- Sits on the tilt shaft of a robot's head, one on each side, between a bearing and a sheet-metal cheek. Both sides use the same piece: 300 a year.
- Datum: the outer face of the bearing's inner ring, which is about 12.5 mm across. The shaft is 8 mm.
- The bearing's upright ends 1 mm further out, with a 19 mm hole round the shaft.
- The cheek's inner face is at 15 mm.
- On one side a gear lies against the cheek, 8 mm wide with a 33 mm bore, and needs centring.
- On the other side a felt ring, 33 mm outside, 23 inside and 7 thick, must be squeezed to 6 mm against the upright.
- Screws in the shaft's ends clamp the stack with about 2 kN.

Two jobs fit one shape here: a spool with a narrow nose and a broad disc. It is turned from aluminium bar in one setting, so the disc runs true to the bore.

The nose is 12 mm across and 7 mm long. It presses only on the bearing's inner ring and passes freely through the 19 mm hole. At 2 kN its ring of 63 mm² bears 32 MPa. Total length is 15 mm, which sets the cheek's distance from the bearing.

The disc is 8 mm thick and 32.96 mm across. On the gear side it fills the 33 mm bore over its full width and centres it on the shaft. On the other side its inner face stands at 7 mm, 6 mm from the upright, which is the height that the felt needs. Small chamfers on the disc lead the gear on.

The model, in OpenSCAD:

```openscad
// Tilt hub. Spaces a cheek from its bearing; one centres the gear, the other presses the friction washer.

$fn = 96;

GEAR_W = 8;
GEAR_BORE = 33;
TILT_BEARING = [8, 22, 7];  // 608
UPRIGHT_Y = 22;
CHEEK_Y = 44;
TUBE_D = 12;

HUB_L = CHEEK_Y - UPRIGHT_Y - TILT_BEARING[2];

r = GEAR_BORE / 2 - 0.02;
bore = TILT_BEARING[0] / 2;
nose = HUB_L - GEAR_W;

// A round piece about z from its half section: radius, z.
module turned(profile) {
    rotate_extrude() polygon(profile);
}

turned([
    [bore, 0],
    [TUBE_D / 2, 0],
    [TUBE_D / 2, nose],
    [r - 0.4, nose],
    [r, nose + 0.4],
    [r, HUB_L - 0.4],
    [r - 0.4, HUB_L],
    [bore, HUB_L]
]);
```
